To index a cutter, this sprung part slides out of a housing and enters one of 36 holes in a drum. Take the housing's rear face as datum. The guide is a reamed 6 mm bore, and a spring of 5.5 mm diameter stands on its floor, 54.5 mm deep, with a fitted length of 22 mm. The drum's face is 5.5 mm outside the datum; its holes are 4 mm across, 5 mm deep and on a 34 mm radius. For indexing the drum stays there, but at other times it can come right up to the housing. A finger lever with a 3 mm stem and M3 thread screws in from above, 19.5 mm inside the datum, and draws the part back 10 mm. A careless pull on the crank puts 50 N sideways on the tip. We need 500 a year, for dusty, oily service.

The 50 N side load decides the section and the wear decides the steel, so it is turned from quenched and tempered 42CrMo4. The body is 5.96 mm in the 6 mm bore, and the tip 3.9 mm in the 4 mm holes.

An overall length of 41.5 mm puts the tip 3.5 mm into a hole, short of its floor. Drawn back 10 mm, it lies 1 mm inside the housing, so the drum can come forward without touching it.

Between body and tip is a neck, 5 mm thick and 8 mm long. It starts 10.25 mm from the middle of the load, so it sees 50 × 10.25 / 12.3 = 42 MPa.

The lever's cross hole is threaded M3 only in its lower part. The upper 2.2 mm is plain, so the lever's stem takes the bending there instead of its thread.

The model, in build123d:

```python
"""Plunger. Its origin is the middle of its sprung end, 32.5 mm inside the housing's rear face; z runs to the drum and x points up.
PLUNGER_X, LEVER_X and DRUM_X are counted toward the drum from a plane 67.5 mm inside that face."""

from math import cos, radians, sin
from build123d import *

PLUNGER_D = 6
LEVER_X = 48
DRUM_X = 73
INDEX_D = 4
PLUNGER_X, PLUNGER_TIP, PLUNGER_NECK = 35, 3.5, (5, 8)
PLUNGER_L, PLUNGER_FITS = DRUM_X + PLUNGER_TIP - PLUNGER_X, (PLUNGER_D - 0.04, INDEX_D - 0.1)
PLUNGER_STEP = PLUNGER_L - PLUNGER_TIP - 0.5
UP = (Align.CENTER, Align.CENTER, Align.MIN)


def polar(r, angle, *z):
    return (r * cos(radians(angle)), r * sin(radians(angle)), *z)


def rod(d, z0, z1, mode=Mode.ADD):
    with Locations((0, 0, min(z0, z1))):
        Cylinder(d / 2, abs(z1 - z0), align=UP, mode=mode)


def bore(d, z0, z1):
    rod(d, z0, z1, Mode.SUBTRACT)


def rims(*circles):
    """The current part's edges that lie on these (diameter, z) circles about z."""
    return [e for e in edges().filter_by(GeomType.CIRCLE) for d, z in circles
            if abs(e.radius - d / 2) < 1e-4 and (e.arc_center - Vector(0, 0, z)).length < 1e-4]


def facing(point, way):
    return Location(Plane(point, z_dir=way))


def radial(r, angle, z):
    return facing(polar(r, angle, z), polar(1, angle, 0))


(neck_d, neck_l), (body_d, tip_d) = PLUNGER_NECK, PLUNGER_FITS
with BuildPart() as plunger:
    rod(body_d, 0, PLUNGER_STEP - neck_l)
    rod(neck_d, 0, PLUNGER_STEP)
    rod(tip_d, 0, PLUNGER_L)
    chamfer(rims((body_d, 0), (tip_d, PLUNGER_L)), 0.5)
    with Locations(radial(0, 0, LEVER_X - PLUNGER_X)):
        bore(3, -PLUNGER_D, PLUNGER_D)  # M3 from below; the upper 2.2 mm stays plain

result = plunger.part
```
